A brittle ring magnet, 15 mm outside, 9 mm inside and 1.5 mm thick, sits against the head of a gripper's aluminium piston, and this part holds it there on a knurled 7 mm hub. It also guides the piston in an anodised 16 mm bore, so that no metal touches the wall from 5 to 50 °C, and seats the return spring, 13 mm in outside diameter, which pushes with 13 to 18 N. The spring's seat may lie at most 1 mm behind the magnet; 1,200 a year, and there is no budget for a mould.

Acetal slides well on anodised aluminium and is soft enough to press over a knurl. Without a mould it is turned from rod, with rim and bore cut in one chucking so that they run true.

The rim is turned to 15.8 mm, 0.2 mm under the bore. Pressing the 6.9 mm hole onto the hub should swell it by up to 0.1 mm, and warmth adds about 0.05 mm, so it still runs free. A sleeve of 8.8 mm centres the magnet and has 0.2 mm to swell before it could strain the ring.

The flange between magnet and spring is only 0.8 mm thick. That saves length for the spring, and the magnet backs it up against the load. A skirt reaches 1.2 mm further back. It lengthens the guiding rim to 1.8 mm, and its 13.5 mm pocket centres the spring. The spring's push also helps to keep the holder on its knurl.

CAD program (build123d, mm):

```python
"""Magnet holder. The spring's seat lies at z = 0."""

from build123d import *

EDGE = 0.3  # lead-in chamfers
SPRING_POCKET = 13.5
MAGNET_T = 1.5
HOLDER_D, HOLDER_EDGE = 15.8, 0.2  # the rim is the piston's wear ring: no metal touches the bore, and it runs free once pressed on and warm
HOLDER_FLANGE, HOLDER_SLEEVE, HOLDER_BORE = 0.8, 8.8, 6.9  # the magnet backs the flange under the spring, and leaves the sleeve room to swell on the knurl
HOLDER_SKIRT = 1.2  # lengthens the rim and centres the spring


def turned(profile):
    """A solid of revolution about Z from points (radius, z)."""
    with BuildPart(mode=Mode.PRIVATE) as solid:
        with BuildSketch(Plane.XZ) as half:
            Polygon(*profile, align=None)
        revolve(half.sketch, axis=Axis.Z)
    return solid.part


def bored(d, mouth, depth):
    """A plain hole below z = 0 with a countersunk mouth."""
    return turned([(0, 0), (0, -depth), (d / 2, -depth), (d / 2, (d - mouth) / 2), (mouth / 2, 0)])


top, r, sleeve, pocket = HOLDER_FLANGE + MAGNET_T, HOLDER_D / 2, HOLDER_SLEEVE / 2, SPRING_POCKET / 2
with BuildPart() as holder:
    with BuildSketch(Plane.XZ):
        Polygon((0, 0), (pocket, 0), (pocket, -HOLDER_SKIRT), (r, -HOLDER_SKIRT), (r, HOLDER_FLANGE - HOLDER_EDGE),
                (r - HOLDER_EDGE, HOLDER_FLANGE), (sleeve, HOLDER_FLANGE), (sleeve, top), (0, top), align=None)
    revolve(axis=Axis.Z)
    with Locations((0, 0, top)):
        add(bored(HOLDER_BORE, HOLDER_BORE + 2 * EDGE, top), mode=Mode.SUBTRACT)

result = holder.part
```
